Operators open and shut a large steam valve with this wheel, often in gloves. Moving it takes 114 Nm, and the rim force for that should stay well under 400 N, to leave room for packing friction. They will also heave with 1,000 N at the rim.

Heights are from the shoulder of the drive sleeve, on which the wheel rests. The sleeve is 65.95 mm across, with a key 14 mm wide that stands 3.5 mm proud. A ring nut, 108 mm across, clamps the wheel at height 48, and its M8 locking screw presses on the wheel 43 mm from the axis. The valve's head, 142 mm across, ends 2 mm below the shoulder.

The wheel may be at most 850 mm across. It must come off for service after years in a damp plant room. We need 300 a year.

Rim force sets the diameter. At 750 mm the middle of the rim is 354 mm from the axis, so 114 Nm takes 322 N.

The wheel is sand cast in ductile iron, which bends before it breaks when someone heaves on it. Six dished spokes of oval section, 40 x 26 mm with the long side in the direction of pull, join the rim to the hub. Even if one spoke took the whole 1,000 N over 283 mm, it would see 69 MPa.

The rim is 42 mm thick, with 48 shallow notches that give gloved fingers a hold. Round sections draw easily from the sand.

The hub is 48 mm high and about 140 mm across, wide enough for the ring nut and its locking screw. It is bored to 66 mm with a 14 mm keyway. Two tapped holes, 122 mm apart, hold the casting for machining and later take a puller. Paint keeps off the rust.

The part in CadQuery (millimetres):

```python
"""Handwheel."""

import cadquery as cq

HEAD_D = 142
WHEEL_D, RIM_D, RIM_Z, KNOBS, NOTCH, SPOKES, SPOKE_W, SPOKE_T = 750, 42, 66, 48, 5, 6, 40, 26
WHEEL_HUB_H = 48
WHEEL_BORE = 66
PULLER_D, PULLER_SPAN = 8, 122  # two tapped holes that hold the wheel on the mill, and later take a puller
RIM_R = (WHEEL_D - RIM_D) / 2
KEY_W = 14
KEY_RISE = 3.8


def spoke_line():
    return cq.Edge.makeTangentArc(
        cq.Vector(RIM_R, 0, RIM_Z), cq.Vector(-1, 0, 0), cq.Vector(50, 0, WHEEL_HUB_H / 2 - 4)
    )


def wheel_casting():
    """Hub, dished spokes, and a rim of knobs with finger notches between them."""
    spoke = (
        cq.Workplane(cq.Plane((RIM_R, 0, RIM_Z), (0, 1, 0), (-1, 0, 0)))
        .ellipse(SPOKE_W / 2, SPOKE_T / 2)
        .sweep(spoke_line())
        .val()
    )
    sections = [
        cq.Workplane("XZ")
        .moveTo(RIM_R - notch / 2, RIM_Z)
        .circle((RIM_D - notch) / 2)
        .rotate((0, 0, 0), (0, 0, 1), (k - 2) * 90 / KNOBS)
        .val()
        for k, notch in enumerate((NOTCH, NOTCH / 5, 0, NOTCH / 5, NOTCH))
    ]
    knob = cq.Solid.makeLoft(sections)

    hub = (
        cq.Workplane("XZ")
        .polyline([(0, 0), (HEAD_D / 2 - 1, 0), (HEAD_D / 2 + 1, WHEEL_HUB_H), (0, WHEEL_HUB_H)])
        .close()
        .revolve(360, (0, 0, 0), (0, 1, 0))
    )
    knobs = cq.Workplane("XY").polarArray(0, 0, 360, KNOBS).eachpoint(lambda loc: knob.moved(loc))
    spokes = cq.Workplane("XY").polarArray(0, 0, 360, SPOKES).eachpoint(lambda loc: spoke.moved(loc))

    # the edges where the spokes run into the side of the hub
    spoke_roots = cq.selectors.BoxSelector(
        (-HEAD_D, -HEAD_D, 1), (HEAD_D, HEAD_D, WHEEL_HUB_H - 1), boundingbox=True
    )
    return hub.union(knobs).union(spokes).edges(spoke_roots).fillet(5)


bore = cq.Workplane("XY").circle(WHEEL_BORE / 2).extrude(WHEEL_HUB_H)
puller_holes = cq.Workplane("XY").rarray(1, PULLER_SPAN, 1, 2).circle(PULLER_D / 2).extrude(WHEEL_HUB_H)
keyway = cq.Workplane("XY").moveTo(WHEEL_BORE / 2, 0).rect(2 * KEY_RISE, KEY_W).extrude(WHEEL_HUB_H)

result = wheel_casting().cut(bore).cut(puller_holes).cut(keyway)
```
